Holds the drive shaft at one end of a belt-driven axis. Datum: shaft axis and centre plane; mm.

- Frame end: 145 wide, from 32.5 below the axis to 31.5 above. M6 threads at ±44, ±23 high. Two 3 mm pins at ±53.5, 23.5 down, stand out 5.5; their spacing may vary.
- The bed is level with the frame's underside and must not be touched.
- Pulley: 51.3 diameter, 72 long, fitted before its shaft. The belt is 70 wide, its runs leave toward the frame with backs at ±27.2, and it may wander 2 sideways.
- Bearings: 47 × 14, inner faces at ±50, held by circlips.
- Both sides: gearbox spigot 49 H7 and four M6 on a 45 square.
- Two buffers at ±49, 10.5 up, each on two 5 mm stems 9 apart.
- A cover plate closes the outer end.
- Load: 3,710 N toward the frame, 32.5 N m.
- 2,000 a year.

The bearings must be in line and the gearbox faces true to them, so the housing is milled from 6061 bar and both seats are bored in one pass. A casting would still need all of that cutting.

The pulley is wider than the 47 mm bore, so it enters through a pocket, 100 × 57, open at the outer end. Toward the frame a 14 mm ledge remains for the M6 screws, with a window 76 × 57 for both belt runs. The window's 3.5 mm corners stay clear of a wandering belt.

The side walls are 22.5 thick. They hold the bearings and circlips and press straight on the frame, so the screws don't carry the belt's load. The block is 63.5 high, which keeps it 0.5 off the bed and flush on top.

One pin gets a reamed hole and the other a slot, 5 × 3, pointing at it, so the pins' spacing may stray. Four M4 threads take the cover plate.

The model, in build123d:

```python
"""Drive housing. The origin lies on the shaft's axis."""

from build123d import *

SIDES = (-1, 1)
CORNERS = [(a, b) for a in SIDES for b in SIDES]
WIDTH = 145
FRAME_H = 64
FLANK = WIDTH / 2
AXIS_Z = 32.5
END_LIFT = 0.5  # the housing stands clear of the bed
LEAD, SMALL_LEAD = 0.5, 0.3  # lead-in chamfers
TAP_DRILL = {4: 3.3, 5: 4.2, 6: 5, 8: 6.8}
CLEAR = {4: 4.5, 5: 5.5, 6: 6.6}
RUN_OUT, REAM_ROOM, REAM_STOCK = 2.5, 0.5, 0.2  # drilled beyond a blind thread, and beyond and under a reamed hole
HOUSING_L = 61
PORT_Y, PORT_RISE = 44, 23  # screw ports above and below the pulley axis
PIN_Y = 53.5
PIN_Z = 9
PIN_D = 3
PIN_L = 12
PIN_SLOT_L = 5  # the drive housing takes its far pin in a hole and its near pin in a slot, so that their distance may stray
THREAD_DEPTH = 12
POCKET_R = 6.5
SLIP = 0.1  # play of pieces that are laid in
HOUSING_H = FRAME_H - END_LIFT
HOUSING_MID = END_LIFT + HOUSING_H / 2 - AXIS_Z
RECESS_D, RECESS_DEPTH, FLANGE_SQUARE = 49, 2.5, 45  # motor mount's face: 49 H7, four M6
POCKET_W, POCKET_H, WINDOW_W, LEDGE_T = 100, 57, 76, 14
WINDOW_R = 3.5  # the window's corners stand clear of the belt's edges wherever it tracks
PLATE_SCREWS = (120, 32)
PLATE_THREAD = 6.5
DRIVE_BEARING = (20, 47, 14, 28.6)  # 6204: bore, outside, width, inner ring
BEARING_Y = POCKET_W / 2
CLIP_Y = BEARING_Y + DRIVE_BEARING[2]
HOUSING_CLIP = (49.5, 41, 1.75)  # DIN 472 47: groove, free edge, thickness; its edge margin of 3.8 lies under the recess
BUFFER_Y = 49
BUFFER_Z = 43
STEM_D = 5
STEM_L = 5
STEM_PITCH = 9
PORTS = [(b * PORT_Y, a * PORT_RISE) for a, b in CORNERS]
STEM_Y = [BUFFER_Y + s * STEM_PITCH / 2 for s in SIDES]


def face_at(point, outward):
    """A place on a face, for a hole or a screw: z points out of the metal."""
    return Plane(origin=point, z_dir=outward).location


def tapped(size, depth):
    """Blind metric threads at the open locations."""
    Hole(size / 2, depth)
    Hole(TAP_DRILL[size] / 2, depth + RUN_OUT)


def seat(d, depth):
    """Blind holes with a lead-in at the open locations."""
    Hole(d / 2, depth)
    Cone(d / 2 - SMALL_LEAD, d / 2 + SMALL_LEAD, 2 * SMALL_LEAD, align=(Align.CENTER, Align.CENTER, Align.MAX), mode=Mode.SUBTRACT)


def reamed(d, depth):
    """Blind H7 holes with a lead-in at the open locations."""
    seat(d, depth)
    Hole((d - REAM_STOCK) / 2, depth + REAM_ROOM)


face = HOUSING_L / 2
with BuildPart() as housing:
    with Locations((0, 0, HOUSING_MID)):
        Box(HOUSING_L, WIDTH, HOUSING_H)
    with BuildSketch(Plane.YZ.offset(-face)):  # the pulley goes in from the open end
        RectangleRounded(POCKET_W, POCKET_H, POCKET_R)
    extrude(amount=HOUSING_L - LEDGE_T, mode=Mode.SUBTRACT)
    chamfer(housing.faces().sort_by(Axis.X)[0].inner_wires()[0].edges(), LEAD)
    with BuildSketch(Plane.YZ.offset(face)):  # both belt runs leave toward the frame
        RectangleRounded(WINDOW_W, POCKET_H, WINDOW_R)
    extrude(amount=-LEDGE_T, mode=Mode.SUBTRACT)
    with BuildSketch(Plane.YZ.offset(face)), Locations((-PIN_Y, PIN_Z - AXIS_Z)):  # the near pin's slot points at the far pin
        SlotOverall(PIN_SLOT_L, PIN_D)
    extrude(amount=-PIN_L / 2, mode=Mode.SUBTRACT)
    chamfer(housing.faces().sort_by(Axis.X)[-1].inner_wires().sort_by(Axis.Y)[0].edges(), SMALL_LEAD)
    with Locations(Plane.XZ):
        Hole(DRIVE_BEARING[1] / 2)
        with Locations(*[(0, 0, s * (CLIP_Y + (HOUSING_CLIP[2] + SLIP) / 2)) for s in SIDES]):
            Cylinder(HOUSING_CLIP[0] / 2, HOUSING_CLIP[2] + SLIP, mode=Mode.SUBTRACT)
    with Locations(*[face_at((0, s * FLANK, 0), (0, s, 0)) for s in SIDES]):
        seat(RECESS_D, RECESS_DEPTH)
        with Locations((0, 0, -RECESS_DEPTH)):
            seat(DRIVE_BEARING[1], 2 * LEAD)
        with GridLocations(FLANGE_SQUARE, FLANGE_SQUARE, 2, 2):
            tapped(6, THREAD_DEPTH)
    with Locations(Plane.YZ.offset(face)):
        with Locations(*PORTS):
            Hole(CLEAR[6] / 2, LEDGE_T)
        with Locations((PIN_Y, PIN_Z - AXIS_Z)):
            reamed(PIN_D, PIN_L / 2)
        with Locations(*[(s * y, BUFFER_Z - AXIS_Z) for s in SIDES for y in STEM_Y]):
            seat(STEM_D, STEM_L + LEAD)
    with Locations(Plane.YZ.offset(-face)), GridLocations(*PLATE_SCREWS, 2, 2):
        tapped(4, PLATE_THREAD)

result = housing.part
```
